The left leg of a pallet robot needs a top that carries one runner of the load. X is forward and Y to the left from the robot's centre. Two frame flanges support it, at Y 342 to 378 and 562 to 598, with M5 threads at Y 366 and 574 and X ± 115, ± 345 and ± 575. The outer flange ends at X ± 635 and is open over the wheel, at X ± 40. At the tail the leg's end wall, at X -773 to -767, also supports the top, from Y 342 out to 460. The body's outline ends at X ± 775 and Y 600, with outer corners of 110 mm radius. A pinion turns through deck level along the inner side, out to Y 332. From X 620 forward an upright housing stands up to Y 460, and cables rise inside it. The runner is centred on Y 505 and brings up to 6.4 kN on three feet, 90 mm wide and 100, 75 and 100 mm long, centred on X -680, -180 and 320. Runners slide on it, so nothing may stand up. 200 a year.

The runner's middle and front feet land between the flanges, so there this is a plate spanning 184 mm. The largest foot brings 6.4 x 100 / 275 = 2.3 kN. If only the 100 mm of plate right under it bends, the moment is 69 N m, and 4 mm of S355 sees about 260 MPa against a yield of 355. The plate beside the foot helps as well.

The rear foot is not held like this: it stands at X -730 to -630, and the outer flange ends at X -635. By the same sum the plate under it hangs from the inner flange alone, 127 mm away, with 296 N m and about 1,100 MPa, three times the yield; the end wall takes some of that, but 4 mm can't be relied on there. So the frame's designer is asked for a bar of S355, 30 mm wide and 10 mm deep, welded in flush under the deck from the outer flange's rear end at Y 575 to the end wall at Y 440. With the whole foot on the middle of its 189 mm, the bar sees about 220 MPa. The deck lies flat on this bar and depends on it.

The outline follows the neighbours. The inner edge stops at Y 334, 2 mm clear of the pinion. The outer corners repeat the body's 110 mm radius. Under the housing the plate is cut away from X 621 to the front and out to Y 459, so cables can rise; a strip remains outside it and closes the corner.

Twelve countersunk M5 screws hold it with their heads flush. It is laser-cut flat and powder coated, with no bends.

The part in CadQuery (millimetres):

```python
"""Left deck. Y = 0 lies 470 mm to the left of the robot's centre, and the top face is on Z = 0."""

import cadquery as cq

CLEAR = {3: 3.4, 4: 4.5, 5: 5.5, 6: 6.6, 8: 9, 10: 11}
END_X, SIDE_Y, CORNER_R = 775, 600, 110
DECK_T = 4
SKIN = 2
SLOT_EDGE = 334
PLATE = 6
LEG_Y = 342
OUTER_Y = SIDE_Y - SKIN
FLANGE_SCREW = 24
LEG_IN, LEG_OUT = LEG_Y + PLATE, OUTER_Y - PLATE
LEG_MID = (LEG_IN + LEG_OUT) / 2
DECK_SCREWS_X = (-575, -345, -115, 115, 345, 575)
HEAD_X = 620
HEAD_Y = 460


def countersink(part, spots, d):
    """Holes for ISO 10642 screws."""
    return part.pushPoints(spots).cskHole(CLEAR[d], 2 * 1.12 * d, 90)


outline = [
    (-END_X, SLOT_EDGE - LEG_MID),
    (HEAD_X + 1, SLOT_EDGE - LEG_MID),
    (HEAD_X + 1, HEAD_Y - 1 - LEG_MID),  # open under the head
    (END_X, HEAD_Y - 1 - LEG_MID),
    (END_X, SIDE_Y - LEG_MID),
    (-END_X, SIDE_Y - LEG_MID),
]

deck = (
    cq.Workplane("XY")
    .polyline(outline)
    .close()
    .extrude(-DECK_T)
    .edges("|Z and >Y")
    .fillet(CORNER_R)
    .edges("|Z and <X and <Y")
    .fillet(5)
)
deck = countersink(
    cq.Workplane("XY").add(deck.val()),
    [(x, y - LEG_MID) for x in DECK_SCREWS_X for y in (LEG_Y + FLANGE_SCREW, OUTER_Y - FLANGE_SCREW)],
    5,
)

result = deck
```
